One rod links a servo to the all-moving tailplane of a small survey aircraft. At neutral the two ball centres are 131.8 mm apart. Each end screws into a ball link with an M3 thread 8 mm long, whose mouth is 15 mm from the ball's centre. The servo gives up to 0.5 N m on a 10 mm arm. At full throw the arm has swung 52.5° and its lever on the rod is down to 6 mm, so the rod must push and pull 83 N. It must not bow, since any give lets the tailplane flutter. It runs in the open air beside the lower fin, in rain, and its length must be adjustable when the tail is set up. The yearly need is 120.

Push decides the diameter. Between the balls, a 3 mm steel rod buckles at π² x 193,000 x 3.98 / 131.8² = 436 N, just over five times the 83 N load. A 2 mm rod would buckle at 86 N, too near for a part that must stay stiff.

Three millimetres also lets the M3 threads be cut straight on the rod, with no end fittings. It is straight, because a bend would act as a spring.

The length is 116 mm. That puts about 7 mm of thread in each link and leaves 0.9 mm before the rod meets the end of the thread, so a link can be turned either way to set the tailplane, half a millimetre a turn.

Stainless 304 needs no coating, which would clog the threads. The rod is cut from straight stock and threaded.

CAD program (CadQuery, mm):

```python
"""Tail pushrod. Straight, with M3 on both ends."""

import cadquery as cq

ARM_T = 2
MINI_ARM = 10
MINI_X = -835
MINI_Z = -52
MINI_ARM_Y = 14.7
TAIL_ROD_D = 3
LINK_H = 7
LINK_L = 15
LINK_THREAD = 8
HORN_T = 2
HORN_PIN = (-966, -43)
TAIL_BALLS = (
    cq.Vector(MINI_X, MINI_ARM_Y + (ARM_T + LINK_H) / 2, MINI_Z + MINI_ARM),
    cq.Vector(HORN_PIN[0], (HORN_T + LINK_H) / 2, HORN_PIN[1]),
)
TAIL_ROD_L = round((TAIL_BALLS[1] - TAIL_BALLS[0]).Length - 2 * (LINK_L - LINK_THREAD + 1))

result = cq.Workplane("XY").cylinder(TAIL_ROD_L, TAIL_ROD_D / 2)
```
